The gearmotor of an airlock valve needs a seat that lets its chain be tensioned. 150 seats a year.

Datum: the middle of the motor's feet, on the seat's top face; x runs away from the drum.
- Four M12 foot bolts, 150 mm apart in x and 90 mm across, hold the motor on a slide plate 124 mm wide. They must move 12 mm each way.
- Two M12 jack bolts, 86 mm apart and 21 mm above the datum, point outward from the slide. Their lock nuts reach x = 124 mid-travel. Their outer nuts need something to pull against.
- The drum, 252 mm in outside radius, has its axis at x = −381.3, 110 mm up.
- The chain guard's back face is 75 mm from the middle. Its leg takes an M6 screw at x = 36, 19 mm down.
- An upright 5 mm plate, welded underneath near the middle, carries the seat.

Chain pull is 3.5 kN toward the drum, 99 mm from the middle on the guard's side.

One folded piece of 5 mm S235 covers all of this: a flat top, two skirts turned down and one end turned up.

The top reaches the drum's side and is welded there. Four slots, 13.5 mm wide and 24 mm between centres, give the 12 mm each way. The skirts are 28 mm deep and stiffen the top where it overhangs its support. The one toward the chain lies 75 mm from the middle, against the guard's leg, and has an 8 mm hole for its screw.

The upturned end takes the jack nuts. Its inner face is at x = 140, which leaves 4 mm to the lock nuts at full travel. It serves to set the chain, not to hold its pull. The chain runs 99 mm from the middle and the nearer jack bolt only 43 mm, so if the foot bolts gave no grip, that jack bolt would take all 3.5 kN. At 23.5 mm, on its half of the 116 mm wide root, this makes about 340 MPa, past the 235 MPa at which S235 yields. The foot bolts must therefore hold the pull. The worst loaded has 1.6 kN to hold; an M12 of class 8.8, tightened to 80 N m, grips with about 5 kN at a friction of 0.15. The motor must not run before they are tight.

Bends have an inside radius of one thickness.

CAD program (FreeCAD, mm):

```python
"""Shelf. Here x runs toward the drum, and z = 0 is the underside of the top, 5 mm below the brief's datum."""

import math
import FreeCAD as App
import Part
from FreeCAD import Vector

BRACKET = 5
CLEAR = {6: 6.6, 10: 11, 12: 13.5}  # clearance holes
DRUM_R = 247
DRUM_T = 5
DRUM_OUT = DRUM_R + DRUM_T
MOTOR_X = -381.3  # where the chain is taut
MOTOR_H = 105
FOOT_X = 150
FOOT_Y = 90
TRAVEL = 12  # of the slide, each way
SHELF_Y, SHELF_WIDTH, SHELF_LEFT, SHELF_SKIRT = -MOTOR_H - BRACKET, 150, -135, 28
SHELF_RIGHT = -math.sqrt(DRUM_OUT ** 2 - SHELF_Y ** 2) - MOTOR_X
BRACKET_CORNER = 8
JACK_H, JACK_SPACING = 21, 86  # above the shelf, apart
UPSTAND_WIDTH, UPSTAND_TOP = 116, 40  # the upturned end's width, and its height above the top
LEG_X = -417
LEG_BOLT_Y = -129
WIDE = {6: 8, 10: 12}  # the guard's holes take up what welds and bends stray

JACK_YS = (-JACK_SPACING / 2, JACK_SPACING / 2)
LEG_HOLE = Vector(LEG_X - MOTOR_X, -SHELF_WIDTH / 2, LEG_BOLT_Y - SHELF_Y + BRACKET)

X = Vector(1, 0, 0)
Y = Vector(0, 1, 0)


def edges_along(shape, axis, z):
    """The straight edges parallel to axis at height z."""
    return [
        e for e in shape.Edges
        if isinstance(e.Curve, Part.Line)
        and abs(e.Curve.Direction.dot(axis)) > 0.999
        and abs(e.CenterOfMass.z - z) < 1e-4
    ]


def skirted_block(width, top, radius):
    """A block as long as the shelf, from the skirts' lower edge to top, with its upper long edges rounded."""
    bottom = BRACKET - SHELF_SKIRT
    block = Part.makeBox(SHELF_RIGHT - SHELF_LEFT, width, top - bottom, Vector(SHELF_LEFT, -width / 2, bottom))
    return block.makeFillet(radius, edges_along(block, X, top))


def slot(x, y, travel, radius):
    """A slot through the top, centred on x, y and reaching travel each way along x."""
    left, right = x - travel, x + travel
    wire = Part.Wire([
        Part.LineSegment(Vector(left, y - radius, 0), Vector(right, y - radius, 0)).toShape(),
        Part.Arc(Vector(right, y - radius, 0), Vector(right + radius, y, 0), Vector(right, y + radius, 0)).toShape(),
        Part.LineSegment(Vector(right, y + radius, 0), Vector(left, y + radius, 0)).toShape(),
        Part.Arc(Vector(left, y + radius, 0), Vector(left - radius, y, 0), Vector(left, y - radius, 0)).toShape(),
    ])
    return Part.Face(wire).extrude(Vector(0, 0, BRACKET))


# top and skirts
shelf = skirted_block(SHELF_WIDTH, BRACKET, 2 * BRACKET).cut(
    skirted_block(SHELF_WIDTH - 2 * BRACKET, 0, BRACKET)
)
shelf = shelf.makeFillet(BRACKET_CORNER, edges_along(shelf, Y, BRACKET - SHELF_SKIRT))

# upturned end, lapping into the top
outside = SHELF_LEFT - 2 * BRACKET
inside = SHELF_LEFT - BRACKET
profile = [
    (SHELF_LEFT + BRACKET, 0),
    (outside, 0),
    (outside, BRACKET + UPSTAND_TOP),
    (inside, BRACKET + UPSTAND_TOP),
    (inside, BRACKET),
    (SHELF_LEFT + BRACKET, BRACKET),
]
points = [Vector(x, -UPSTAND_WIDTH / 2, z) for x, z in profile]
upstand = Part.Face(Part.makePolygon(points + points[:1])).extrude(Vector(0, UPSTAND_WIDTH, 0))
for z, radius in ((0, 2 * BRACKET), (BRACKET, BRACKET)):
    bend = [e for e in edges_along(upstand, Y, z) if e.CenterOfMass.x < SHELF_LEFT]
    upstand = upstand.makeFillet(radius, bend)
upstand = upstand.makeFillet(BRACKET_CORNER, edges_along(upstand, X, BRACKET + UPSTAND_TOP))
shelf = shelf.fuse(upstand).removeSplitter()

# slots for the motor's feet
slots = [
    slot(x, y, TRAVEL, CLEAR[12] / 2)
    for x in (-FOOT_X / 2, FOOT_X / 2)
    for y in (-FOOT_Y / 2, FOOT_Y / 2)
]

# holes for the jack screws and the leg
jack_holes = [
    Part.makeCylinder(CLEAR[12] / 2, 3 * BRACKET, Vector(SHELF_LEFT, y, BRACKET + JACK_H), -X)
    for y in JACK_YS
]
leg_hole = Part.makeCylinder(WIDE[6] / 2, 2 * BRACKET, LEG_HOLE, Y)

result = shelf.cut(slots + jack_holes + [leg_hole])
Part.show(result)
```
